Inside the palm of a prosthetic hand, eight of these posts carry the circuit board and the back cover above the motors. From the palm's inner floor the supported face is 31 mm up; an M2 screw enters 3 mm from below, and another enters up to 4.8 mm from above. Two of the posts stand midway between neighbouring motors whose cases are only 4.3 mm apart. They carry no more than board, cover and the pull of the screws, in dry indoor air, and every gram counts; 160 a year.

The tightest place decides the thickness for all eight. In a 4.3 mm gap a round post of 3.8 mm keeps 0.25 mm to each motor, and it still leaves 0.9 mm of wall round an M2 thread. A hexagon that passed the same gap in any position would leave less wall at its flats.

But a round post has nothing to hold it by when an upper screw is undone. With medium threadlocker at both ends, the 4 to 4.8 mm of thread above would outhold the 3 mm below, and the post would turn off its lower screw. So medium threadlocker goes on the lower screws only, and the upper ones get a low-strength grade, which lets go first.

Both ends are tapped 5.6 mm deep, which takes the longest screw with 0.8 mm to spare, so either end can go down. The middle stays solid, as drilling 1.6 mm through all 31 mm would save only 0.1 g a post, 0.8 g a hand.

6061 is strong enough for screws this small and weighs a third of brass or steel. The posts are turned from drawn rod, parted and tapped; the length of 31 mm is the size to hold closest, since it sets the board level.

CAD program (CadQuery, mm):

```python
"""Standoff."""

import cadquery as cq

PITCH = {1.6: 0.35, 2: 0.4, 3: 0.5, 4: 0.7}  # ISO 261 coarse

FLOOR = -9
BOARD_Z = 22
STANDOFF_D = 3.8


def pilot(d, depth):
    """Diameter and depth of the drilled hole under a tap."""
    return d - PITCH[d], depth + 2 * PITCH[d]


def tapped(d, depth):
    """A tapped hole and its pilot, from the mouth at the origin up along z."""
    pilot_d, pilot_depth = pilot(d, depth)
    thread = cq.Workplane("XY").circle(d / 2).extrude(depth)
    return thread.union(cq.Workplane("XY").circle(pilot_d / 2).extrude(pilot_depth))


length = BOARD_Z - FLOOR
hole = tapped(2, 5.6)

result = (
    cq.Workplane("XY")
    .circle(STANDOFF_D / 2)
    .extrude(length)
    .cut(hole)
    .cut(hole.mirror("XY", (0, 0, length / 2)))
)
```
